At the tail of a small robot, the deck that carries the camera tower must be held to the steel bridge beneath it. Two props do this, one on each side.

- Bridge: 10 mm thick, top face 107 mm below the underside of the deck. An M5 countersunk screw comes up through it and reaches 10 mm into the prop.
- Deck: 5 mm thick. An M5 countersunk screw comes down through it and reaches 11 mm into the prop.
- Both screws lie on one upright axis.
- Load: a 200 N shove on top of the tower becomes about 300 N of push or pull along each prop.
- Dry indoor use, 40 a year.

The load is small: 300 N on 16 mm bar with an M5 thread in it is 300 / 181 mm² = 1.7 MPa. Length and seating matter more than strength. The pillar must be 107 mm long with square ends, or the screws will bend the deck.

Turning gives both from plain 6061-T6 bar. The 16 mm diameter leaves a 5.5 mm wall around each thread and a seat wide enough to stand upright while the deck is lowered onto it.

Each end is tapped M5, 14 mm deep, which is 3 mm more than the longer screw reaches. The two ends are alike, so the pillar cannot be fitted upside down. Both rims have 0.5 mm chamfers. It stays bare, as it sits dry inside the body.

CAD program (FreeCAD, mm):

```python
"""Tail pillar."""

import FreeCAD as App
import Part
from FreeCAD import Vector

PITCH = {2: 0.4, 2.5: 0.45, 3: 0.5, 4: 0.7, 5: 0.8, 6: 1, 8: 1.25}
TAP_DRILL = {2: 1.6, 2.5: 2.05, 3: 2.5, 4: 3.3, 5: 4.2, 6: 5, 8: 6.8}
LEAD_IN = 0.5
DECK_Z = 321
DECK_T = 5
RIM_Z = DECK_Z - DECK_T
SHELL_T = 3
TAIL_Z = 196
POST_THREAD = 14
PILLAR_D = 16
BRIDGE_Z = TAIL_Z + SHELL_T
BRIDGE_T = 10
BRIDGE_TOP = BRIDGE_Z + BRIDGE_T


def pilot_depth(thread, depth):
    return depth + 2 * PITCH[thread]


def tapped(body, places, thread, depth):
    """Blind tapped holes."""
    pilot = pilot_depth(thread, depth)
    for place in places:
        for radius, deep in [(thread / 2, depth), (TAP_DRILL[thread] / 2, pilot)]:
            hole = Part.makeCylinder(radius, deep, Vector(0, 0, -deep))
            body = body.cut(hole.transformed(place.toMatrix()))
    return body


def turned(outside, inside):
    """A revolved body between two profiles of (diameter, z), both with z rising."""
    points = [Vector(d / 2, 0, z) for d, z in [*outside, *reversed(inside)]]
    half = Part.Face(Part.makePolygon(points + points[:1]))
    return half.revolve(Vector(0, 0, 0), Vector(0, 0, 1), 360)


def plain_round(diameter, start, end, lead=LEAD_IN):
    return [(diameter - 2 * lead, start), (diameter, start + lead), (diameter, end - lead), (diameter - 2 * lead, end)]


diameter = PILLAR_D
length = RIM_Z - BRIDGE_TOP
thread = 5

post = turned(plain_round(diameter, 0, length), [(0, 0), (0, length)])
ends = [
    App.Placement(Vector(0, 0, length), App.Rotation()),
    App.Placement(Vector(0, 0, 0), App.Rotation(Vector(1, 0, 0), 180)),
]
post = tapped(post, ends, thread, POST_THREAD)

result = post
Part.show(result)
```
